Inside each main gearbox of a welding robot, one shaft takes the motor's first reduction on to the next wheel. Heights run from the inner face of its lower bearing. The two bearings are 15 x 32 x 9 mm, at -9 to 0 and at 70 to 79. The gear that drives the shaft is pressed and keyed on; it has an 18 mm bore and sits from 56 to 68. The gear that it drives has 87 teeth of module 1.5, runs from 36 to 52, and its axis is 78 mm away. Peak torque is 39 Nm in both directions, in oil, and the joint can't afford much play. Yearly need: 3,000.

A centre distance of 78 mm leaves 17 teeth for the pinion. Its pitch radius is 12.75 mm, so 39 Nm makes 3.1 kN at the teeth. A separate pinion would have little metal left round an 18 mm seat, so I cut the teeth into the shaft: 16MnCr5, turned, hobbed, case hardened, then ground on journals and flanks.

The pinion runs from 34 to 54 mm, 2 mm past its mate at each end, so height errors don't cost contact. Beside it the shaft is 20 and 21.4 mm thick, under the 21.75 mm root circle, so hob and grinding wheel run out freely. The 21.4 mm step ends at 56 and is the shoulder for the pressed gear. Its seat is 18.03 mm, a 0.03 mm press, with a 6 mm keyseat.

The model, in CadQuery:

```python
"""Fast layshaft."""

import math
import cadquery as cq


def polar(radius, angle, about=(0, 0)):
    return about[0] + radius * math.cos(math.radians(angle)), about[1] + radius * math.sin(math.radians(angle))


LEAD_IN = 0.5
PRESS = 0.03
BACKLASH = {2.5: 0.06, 1.5: 0.05, 1.25: 0.08, 1: 0.07}  # play between the teeth by module, at the drawn centre distance, half of it off each gear; the shaft of this pinion's mate sits in eccentric bushes, which then close the mesh up
KEY_FIT = 0.02
KEYS = {4: (4, 8, 2.2), 6: (6, 10, 3.5), 8: (7, 14, 4)}  # DIN 6885 A, by width: height, length, depth in the shaft (size 4, not used here, sits 0.3 higher than the standard has it)
PINION = 17
MID_MODULE = 1.5
MID_FACE = (36, 52)
FAST_FACE = (56, 68)
ROOF = 70


def teeth(module, count, face, shift=0.0):
    """A spur gear between two heights, 20 degree involute, with a tooth on +X."""
    pitch, pressure = module * count / 2, math.radians(20)
    base, tip, root = pitch * math.cos(pressure), pitch + module * (1 + shift), pitch - module * (1.25 - shift)
    thick = module * (math.pi / 2 + 2 * shift * math.tan(pressure)) - BACKLASH[module] / 2
    foot = max(base, root)

    def half(r):
        roll = math.acos(min(base / r, 1))
        return math.degrees(thick / 2 / pitch + math.tan(pressure) - pressure - math.tan(roll) + roll)

    shares = (0, 0.08, 0.3, 0.6, 1) if count < 20 else (0, 0.5, 1)
    radii = [foot + share * (tip - foot) for share in shares]
    outline = cq.Workplane("XY", origin=(0, 0, face[0])).moveTo(*polar(root, -half(foot)))
    for k in range(count):
        turn = 360 * k / count
        if foot > root:
            outline = outline.lineTo(*polar(foot, turn - half(foot)))
        for i in range(1, len(radii), 2):
            outline = outline.threePointArc(*(polar(r, turn - half(r)) for r in radii[i:i + 2]))
        outline = outline.threePointArc(polar(tip, turn), polar(tip, turn + half(tip)))
        for i in range(len(radii) - 2, 0, -2):
            outline = outline.threePointArc(*(polar(r, turn + half(r)) for r in (radii[i], radii[i - 1])))
        if foot > root:
            outline = outline.lineTo(*polar(root, turn + half(foot)))
        outline = outline.threePointArc(
            polar(root, turn + 180 / count), polar(root, turn + 360 / count - half(foot))
        )
    return outline.close().extrude(face[1] - face[0])


def keyseat(width, diameter, z):
    _, length, depth = KEYS[width]
    return (
        cq.Workplane("YZ", origin=(diameter / 2 - depth, 0, z))
        .slot2D(length - KEY_FIT, width - KEY_FIT, 90)
        .extrude(depth + 1)
    )


def middle(face):
    return (face[0] + face[1]) / 2


def wider(face, more):
    return face[0] - more, face[1] + more


MID_PINION = wider(MID_FACE, 2)
SEAT = (18 + PRESS) / 2

layshaft = (
    cq.Workplane("XZ")
    .polyline([
        (0, -9),
        (7.5 - LEAD_IN, -9),
        (7.5, -9 + LEAD_IN),
        (7.5, 0),
        (10 - LEAD_IN, 0),
        (10, LEAD_IN),
        (10, MID_PINION[0]),
        (10.7, MID_PINION[0]),
        (10.7, FAST_FACE[0] - LEAD_IN),
        (10.7 - LEAD_IN, FAST_FACE[0]),
        (SEAT, FAST_FACE[0]),
        (SEAT, ROOF - LEAD_IN),
        (SEAT - LEAD_IN, ROOF),
        (7.5, ROOF),
        (7.5, ROOF + 9 - LEAD_IN),
        (7.5 - LEAD_IN, ROOF + 9),
        (0, ROOF + 9),
    ])
    .close()
    .revolve(360, (0, 0, 0), (0, 1, 0))
    .union(teeth(MID_MODULE, PINION, MID_PINION))
    .cut(keyseat(6, 18, middle(FAST_FACE)))
)

result = layshaft
```
